- Purpose: first gear of the train that swings a robot arm, fixed straight on a servo motor's shaft.
- Measure from the motor's flange face, along the shaft.
- Shaft: 22 mm across, from a shoulder at 6 mm to its end at 47 mm, with a 6 mm key and an M8 thread in the end. A washer of 32 x 3 mm and a screw hold the gear.
- Mating gear: module 2, 59 teeth, axis 84 mm away, teeth from 26 to 46 mm, each thinned by 0.04 mm. Wanted play: 0.08 mm.
- Torque: 9.5 N m rated, 28 N m peak, reversing; about 4,000 rpm.
- The teeth run in grease.
- Quantity: 800 a year.

With 84 mm between centres and 59 teeth opposite, the pinion has 25 teeth. Its root circle is 45 mm. Above the keyway, whose floor lies 13.8 mm from the axis, 8.7 mm of steel remains under the teeth.

The teeth are 24 mm wide, from 24 to 48 mm, so the mating face stays covered with 2 mm to spare at each end. A 38 mm hub reaches back to the shaft's shoulder. The far end stands 1 mm beyond the shaft, so the washer presses on the gear and not on the shaft.

At peak the teeth carry 28 / 0.025 = 1,120 N, about 600 MPa on the flanks. Tempered 42CrMo4 bears that without further quenching, and keeps the shape that the hob gives it. The blank is turned, the keyway broached right through, and the bore ground.

CAD program (FreeCAD, mm):

```python
"""Swing pinion."""

import math
import FreeCAD as App
import Part
from FreeCAD import Vector


class Gear:
    def __init__(self, module, teeth, width, backlash=0.04):
        self.module = module
        self.teeth = teeth
        self.width = width
        self.backlash = backlash  # comes off each tooth
        self.r = module * teeth / 2
        self.tip = self.r + module


SHAFT = 22  # of the large servo
KEY = 6
SHAFT_SHOULDER = 6  # above a motor's flange
PINION_1 = Gear(2, 25, 24)
KEYWAY = {3: 1.4, 5: 2.3, 6: 2.8}  # DIN 6885: a key's width, and its way's depth in the hub
Z = Vector(0, 0, 1)


def polar(r, angle, z):
    return Vector(r * math.cos(math.radians(angle)), r * math.sin(math.radians(angle)), z)


def turned(outside, inside):
    """Revolves a profile about Z. Both lists are (radius, z), from the low end up."""
    points = [Vector(r, 0, z) for r, z in outside + inside[::-1]]
    return Part.Face(Part.makePolygon(points + points[:1])).revolve(Vector(), Z, 360)


def keyway(d, w, z0, z1):
    return Part.makeBox(d / 2 + KEYWAY[w], w, z1 - z0, Vector(0, -w / 2, z0))


def involute(r, q):
    a = math.acos(min(r * math.cos(math.radians(20)) / q, 1))
    return math.tan(a) - a


def half_tooth(gear, r, at):
    """Half the angle, in radians, that an involute tooth of 20 degrees fills at radius at."""
    return (math.pi * gear.module / 2 - gear.backlash) / (2 * r) + involute(r, r) - involute(r, at)


def hob(gear, z):
    """The tooth gaps to cut into a blank, from z up. A tooth looks along +X."""
    root, step = gear.r - 1.25 * gear.module, 360 / gear.teeth
    foot = gear.r * math.cos(math.radians(20))  # the base circle, outside the root
    top = gear.tip + 0.2

    def flank(q, side):
        return polar(q, step / 2 + side * (step / 2 - math.degrees(half_tooth(gear, gear.r, q))), z)

    gap = Part.Wire([
        Part.makeLine(flank(root, 1), flank(root, -1)),
        Part.makeLine(flank(root, -1), flank(foot, -1)),
        Part.Arc(flank(foot, -1), flank(gear.r, -1), flank(top, -1)).toShape(),
        Part.makeLine(flank(top, -1), flank(top, 1)),
        Part.Arc(flank(top, 1), flank(gear.r, 1), flank(foot, 1)).toShape(),
        Part.makeLine(flank(foot, 1), flank(root, 1)),
    ])
    tool = Part.Face(gap).extrude(Vector(0, 0, gear.width))
    return [tool.rotated(Vector(), Z, k * step) for k in range(gear.teeth)]


PINION_1_END = 48
shoulder = PINION_1_END - PINION_1.width
hub = 38 / 2
bore = SHAFT / 2
lead = 0.5  # lead-in at both ends

wheel = turned(
    [
        (hub - lead, SHAFT_SHOULDER),
        (hub, SHAFT_SHOULDER + lead),
        (hub, shoulder),
        (PINION_1.tip, shoulder),
        (PINION_1.tip, PINION_1_END - lead),
        (PINION_1.tip - lead, PINION_1_END),
    ],
    [
        (bore + lead, SHAFT_SHOULDER),
        (bore, SHAFT_SHOULDER + lead),
        (bore, PINION_1_END - lead),
        (bore + lead, PINION_1_END),
    ],
)
# the seam goes into a tooth gap and the keyway, so that it splits no face
wheel = wheel.rotated(Vector(), Z, 180 / PINION_1.teeth)
wheel = wheel.cut(keyway(SHAFT, KEY, 0, PINION_1_END))
wheel = wheel.cut(hob(PINION_1, shoulder))

result = wheel
Part.show(result)
```
